Closes the rear of a robot's body frame, braces it, and positions two plastic bay liners and their lamps. 3,000 a year. Heights are from the floor, widths from the centre line.

- Frame: two uprights, outer faces at ±157, with M4 threads at ±149.3, heights 320, 590 and 850.
- Room in height: 259 to 898.
- Liners in front: M4 threaded inserts, 5 mm outside, at ±100, heights 320, 529, 669 and 852. They must bear on the panel, not pull through. 5 mm locating pins stand in the middle at 429.5 and 765.5.
- Lamp openings in the liners: 72 × 14, centred at 521 and 844.
- Lamp boards behind: M3 holes at ±36, 16 below each opening's centre, held 8 mm behind the liner side of the panel.
- Load: sideways pushes of 60 N at the top of the robot. Indoors, hidden by a skin.

A flat sheet screwed to both uprights at three heights braces the frame in its own plane, so no diagonal is needed. I use 1.9 mm aluminium 5052, 314.5 mm wide and 632.5 mm high, which covers both uprights and leaves a little room at top and bottom. At 3,000 a year, laser cutting makes the outline and every hole in one pass, without a die.

The holes follow their jobs. Those over the uprights are 4.5 mm, for M4. Those over the liners' inserts are only 4.8 mm: wide enough for the screw, but narrower than the 5 mm insert, so the insert bears on the metal when it is tightened. The liners' pins get 6.5 mm, with play for moulding tolerance.

Two slots of 72 × 14 mm pass the light. Below each, two 4.2 mm holes take pressed-in M3 standoffs, which hold the lamp board without loose nuts.

CAD program (CadQuery, mm):

```python
"""Back panel, drawn lying flat: x is the width from the centre line, y the height from the floor, and z runs from the rear face toward the liners."""

import cadquery as cq

SIDES = (-1, 1)


def corners(a, b, centre=(0, 0)):
    return [(centre[0] + i * a, centre[1] + j * b) for i in SIDES for j in SIDES]


def both_sides(*points):
    return [(s * a, b) for s in SIDES for a, b in points]


FACE_SCREW_Z = (320, 590, 850)  # screws into the uprights
PLATE_T, SHEET_T = 4.76, 1.9
ROOF_Z = 898.5
PLATE_X = 162  # outer face of the plates that lie against the uprights' outer sides
PLATE_IN = PLATE_X - PLATE_T
PLATE_Z = (262, 946)
UPRIGHT = 15.875
UPRIGHT_X = PLATE_IN - UPRIGHT / 2
BAY_Z = (288, 637)  # underside of each liner
LINER_H = (283, 257)
BAYS = list(zip(BAY_Z, LINER_H))
LAMP_DROP, LAMP_WINDOW = 50, (72, 14)  # below the liner's top
LAMP_Z = [z + h - LAMP_DROP for z, h in BAYS]
LIGHT_BOARD_HOLES = both_sides((36, -9))
LED_ROW = 7
CLEAR = {3: 3.4, 4: 4.5, 5: 5.5, 6: 6.6}  # clearance holes, ISO 273
CLINCH_HOLE = 4.2
OVER_INSERT = {3: 3.8, 4: 4.8}  # the widest holes that still bear on an insert


def liner_bosses(height):
    return corners(100, height / 2 - 37, (0, height / 2 - 5))


def shifted(points, centre):
    return [(x + centre[0], y + centre[1]) for x, y in points]


LAMP_STANDOFFS = [p for z in LAMP_Z for p in shifted(LIGHT_BOARD_HOLES, (0, z - LED_ROW))]
LINER_SCREWS = [p for z, height in BAYS for p in shifted(liner_bosses(height), (0, z))]
FACE_SCREWS = both_sides(*[(UPRIGHT_X, z) for z in FACE_SCREW_Z])

z0, z1 = PLATE_Z[0], ROOF_Z - 4

result = (
    cq.Workplane("XY")
    .moveTo(0, (z0 + z1) / 2)
    .rect(2 * PLATE_IN, z1 - z0)
    .extrude(SHEET_T)
    .edges("|Z")
    .fillet(5)
    .faces(">Z")
    .workplane(origin=(0, 0, 0))
    .pushPoints(FACE_SCREWS)
    .hole(CLEAR[4])
    .pushPoints(LINER_SCREWS)
    .hole(OVER_INSERT[4])
    .pushPoints([(0, z + height / 2) for z, height in BAYS])
    .hole(6.5)  # the liners' pins
    .pushPoints(LAMP_STANDOFFS)
    .hole(CLINCH_HOLE)
    .pushPoints([(0, z) for z in LAMP_Z])
    .slot2D(*LAMP_WINDOW)
    .cutThruAll()
)
```
